The hand crank of a wax mill turns this pinion. It lies on the lower roller's axis but turns faster, so it runs free on a stub of that shaft.
Datum: its inner end, measured outward.
- Driven gear: 48 teeth, module 2.5, 20°, from -0.7 to 22.3 mm, at 85 mm centres, opening to 89.
- Two flanged bronze bushes, 22.06 mm outside and 22 mm long, are pressed in from the ends. Between their flanges there is 58 mm.
- Crank: 38 mm bore, seated at 29 mm so that it clears another shaft's end; key 10 x 8 x 28 mm, sunk 5 mm, square at its outer end.
- Both bushes must be oiled without dismantling.
- Up to 60 N m from the crank in a jam.
- Yearly number: 1,000.

At 85 mm centres a 48-tooth gear of module 2.5 needs a pinion of 20 teeth, safely above the 17 where hobbing starts to undercut. The teeth are 1.15 modules high above the pitch circle, to stay in mesh as the centres open.

Teeth, collar and hub are one piece of C45 steel, turned, hobbed and blackened. The teeth are 25 mm long. A 43 mm collar, just below the tooth roots so that the hob runs out freely, ends at 29 mm and seats the crank. The hub beyond it is 37.96 mm.

The jam puts 60 / 0.025 = 2.4 kN on the teeth, about 140 MPa at the root with a form factor of 0.3. The key's seat is open at the outer end and leaves 3 mm of steel over the 22 mm bore. A 2.5 mm hole through the collar, at 27 mm, feeds the 14 mm room between the bushes.

The part in CadQuery (millimetres):

```python
"""Pinion."""

from math import acos, cos, pi, radians, sin, tan
import cadquery as cq

HUB_SLIP = 0.04
SMALL_KEY = (8, 7, 4)
LARGE_KEY = (10, 8, 5)
CRANK_KEY_L = 28
MODULE = 2.5
PRESSURE = 20
BACKLASH = 0.08
ADDENDUM = 1.15 * MODULE  # long teeth, which stay in mesh as the upper roller rises
PINION_TEETH = 20
PINION_FACE, PINION_COLLAR_D, PINION_COLLAR, PINION_HUB_D, PINION_L = 25, 43, 29, 38, 58
PINION_OIL_D, PINION_OIL_AT = 2.5, (PINION_FACE + PINION_COLLAR) / 2  # it feeds the room between the pinion's two bushes
SLEEVE_D = 22
CRANK_KEY = (PINION_COLLAR + PINION_L) / 2
CRANK_SEAT = PINION_HUB_D, CRANK_KEY + LARGE_KEY[0] / 2, CRANK_KEY_L + LARGE_KEY[0]  # open at the hub's end


def key_size(diameter):
    return SMALL_KEY if diameter <= 30 else LARGE_KEY


def key_seat(diameter, at, length):
    """The room for a key on the +X side of a shaft along Z."""
    width, height, sunk = key_size(diameter)
    return (
        cq.Workplane("YZ")
        .workplane(offset=diameter / 2 - sunk)
        .center(0, at)
        .slot2D(length, width, 90)
        .extrude(height)
    )


def spur(teeth, face):
    """An involute gear with a tooth on +X."""
    pitch = MODULE * teeth / 2
    base, tip, root = pitch * cos(radians(PRESSURE)), pitch + ADDENDUM, pitch - 1.25 * MODULE
    involute = lambda r: tan(acos(base / r)) - acos(base / r)
    half = lambda r: (pi * MODULE / 2 - BACKLASH) / (2 * pitch) + involute(pitch) - involute(max(r, base))
    point = lambda r, angle: (r * cos(angle), r * sin(angle))
    start = root + 0.4 * MODULE
    radii = [start + (tip - start) * k / 5 for k in range(6)]
    heel = half(start) + 0.35 * MODULE / root
    # half a tooth, from the middle of its tip down the flank, then mirrored
    tooth = (
        cq.Workplane("XY")
        .moveTo(tip, 0)
        .threePointArc(point(tip, half(tip) / 2), point(tip, half(tip)))
        .spline([point(r, half(r)) for r in reversed(radii[:-1])], includeCurrent=True)
        .tangentArcPoint(point(root, heel), relative=False)
        .lineTo(root / 2, 0)
        .close()
        .extrude(face)
        .mirror("XZ", union=True)
    )
    gear = cq.Workplane("XY").circle(root).extrude(face)
    for k in range(teeth):
        gear = gear.union(tooth.rotate((0, 0, 0), (0, 0, 1), 360 * k / teeth))
    return gear


collar = cq.Workplane("XY").circle(PINION_COLLAR_D / 2).extrude(PINION_COLLAR)
hub = (
    cq.Workplane("XY")
    .circle((PINION_HUB_D - HUB_SLIP) / 2)
    .extrude(PINION_L)
    .faces(">Z")
    .edges()
    .chamfer(0.5)
)
bore = cq.Workplane("XY").circle(SLEEVE_D / 2).extrude(PINION_L)
oil = (
    cq.Workplane("XZ")
    .center(0, PINION_OIL_AT)
    .circle(PINION_OIL_D / 2)
    .extrude(-PINION_COLLAR_D)
)

pinion = (
    spur(PINION_TEETH, PINION_FACE)
    .union(collar)
    .union(hub)
    .cut(bore)
    .cut(key_seat(*CRANK_SEAT))
    .cut(oil)
)

result = pinion
```
